Background: the sheet-steel hood of a driverless forklift lies between two upright side walls. One of these parts on each wall's inner face carries it.

Seen from the side, with the foot of the hood's slope as datum, the hood's outer face rises at 30° to a knee 658 mm back and 380 mm up, then runs level to 1,215 mm. The sheet is 4.76 mm thick, with an inside bend radius of 7 mm. It is bedded on these parts in a non-setting sealant.

Requirements:
- take four countersunk M5 × 16 screws from above, at 60 and 660 mm along the slope and at 800 and 1,170 mm back on the level;
- have those screws 9.5 mm from the wall's face;
- carry half the hood, about 30 kg, and a person leaning on it;
- give a 9.53 mm cross beam, close under the level sheet, a face to be welded to;
- keep rain out at the screws.

Forty a year.

The support has to follow a bent sheet closely, knee included. A bar could be bent or mitred to that line, but a laser cuts it in one pass from 19.05 mm S355 plate, and both lengths come out at the right angle to each other. The top edge runs 4.76 mm under the hood's outer face and has the same 7 mm radius at the knee, so the sheet lies down without rocking.

The plate's thickness becomes the width of the seat and puts the screws in its middle, 9.5 mm from the wall. The strip is 32 mm deep. The threads are blind, 16 mm deep and square to each face; the screws take hold over about 11 mm, and 16 mm of solid steel below keeps water from running through. The sealant stops what gets past a screw's head from creeping out between sheet and ledge. The depth also leaves the cross beam a full face for its weld. The ledge is drilled and tapped in a jig, then painted with the frame.

CAD program (FreeCAD, mm):

```python
"""Ledge. The foot of the hood's slope lies at x = 500, z = 800; x runs to the rear, z up, and y = 0 is the middle of the plate."""

import FreeCAD as App
import Part
from FreeCAD import Vector
from math import radians, tan

T5 = 4.76
T19 = 19.05
BEND_R = {T5: 7}
DOWN = Vector(0, 0, -1)
FAR = Vector(0, 1, 0)
SHOULDER = 800
DECK = 1180
SLOPE_X = 500
SEAM = 1715
SLOPE = 30
CREST = SLOPE_X + (DECK - SHOULDER) / tan(radians(SLOPE))
LEDGE_H = 32
HOOD_UP = (60, 660)
HOOD_ALONG = (1300, 1670)


def holes(points, way, d, depth):
    return [Part.makeCylinder(d / 2, depth, p, way) for p in points]


def upright(points, t):
    """A closed outline in (x, z), t thick about y = 0."""
    corners = [Vector(p.x, -t / 2, p.z) for p in points]
    return Part.Face(Part.makePolygon(corners + corners[:1])).extrude(FAR * t)


SLOPE_PLANE = App.Placement(Vector(SLOPE_X, 0, SHOULDER), App.Rotation(Vector(0, 1, 0), -SLOPE))
SLOPE_IN = SLOPE_PLANE.Rotation.multVec(DOWN)


def on_slope(s, y, out=0):
    return SLOPE_PLANE.multVec(Vector(s, y, out))


def make_ledge():
    def knee(depth):
        return Vector(CREST + depth * tan(radians(SLOPE / 2)), 0, DECK - depth)

    low = T5 + LEDGE_H
    ledge = upright([on_slope(10, 0, -T5), knee(T5), Vector(SEAM, 0, DECK - T5), Vector(SEAM, 0, DECK - low), knee(low), on_slope(10, 0, -low)], T19)
    bend = [e for e in ledge.Edges if e.CenterOfMass.distanceToPoint(knee(T5)) < 0.01]
    ledge = ledge.makeFillet(BEND_R[T5], bend)
    drills = holes([on_slope(s, 0, -T5) for s in HOOD_UP], SLOPE_IN, 5, 16)
    drills += holes([Vector(x, 0, DECK - T5) for x in HOOD_ALONG], DOWN, 5, 16)
    return ledge.cut(drills)


result = make_ledge()
Part.show(result)
```
